- Side member at each front corner of a wheeled base: it stiffens the deck over the front caster and holds the covers.
- Datum: x from the machine's front face, z from the deck's underside. The part stands on the outside of deck and leg, whose flanks are flush.
- Deck: 4 mm steel, z 0 to 4, ending at the leg. Leg: a steel tube from x 218.5 rearward, z −113.5 to 26.5.
- Covers: their inner face lies 3 mm outside that flank. M4 screws at (76, 30), (237, 30), (288, −5) and (288, −86). Behind the last two, the leg's wall has 7 mm holes for the screws' tips. The front corner is rounded by 16 mm.
- The lower cover's edge slopes from (169, −2) to (275, −89), then drops. The part must stay hidden behind it.
- Caster: swivels at x 75, 35 mm inboard, and pushes up with 500 N as far forward as x 45.
- Two per machine, 200 a year.

The deck alone is a 4 mm plate with a wheel pushing up near its free end. An upright web along its edge turns it into an angle section, and a flat plate does that without any fold. It is laser-cut from 3 mm S235, which exactly fills the space between the flank and the covers, and welded to deck and leg.

Along the deck it is 40 mm high. At x 172 the moment is 500 N × 127 mm = 64 N m. With a 70 mm strip of deck as its flange, that makes about 50 MPa. Behind this point the plate deepens along the cover's slope and overlaps the leg, so the moment passes into the tube.

It starts at x 18, behind the covers' rounded corner. A tail 20 mm wide runs down to z −102 for the lowest screw. All four M4 holes are tapped in the plate.

CAD program (FreeCAD, mm):

```python
"""Horn."""

import FreeCAD as App
import Part
from FreeCAD import Vector


def grid(us, vs):
    return [(u, v) for u in us for v in vs]


def moved(points, du=0, dv=0):
    return [(u + du, v + dv) for u, v in points]


PLATE = 3
DECK_Z = 142
NOSE_H = 40
HORN = [(18, 0), (172, 0), (278, -87), (278, -102), (298, -102), (298, NOSE_H), (18, NOSE_H)]  # from the deck's underside
SKIRT_SIDE_SCREWS = grid((288,), (137, 56))
APRON_SCREWS = grid((76, 237), (172,))

points = [Vector(x, -PLATE / 2, z) for x, z in HORN]
horn = Part.Face(Part.makePolygon(points + points[:1])).extrude(Vector(0, PLATE, 0))

screws = moved(APRON_SCREWS + SKIRT_SIDE_SCREWS, 0, -DECK_Z)
horn = horn.cut([Part.makeCylinder(4 / 2, PLATE, Vector(x, -PLATE / 2, z), Vector(0, 1, 0)) for x, z in screws])

result = horn
Part.show(result)
```
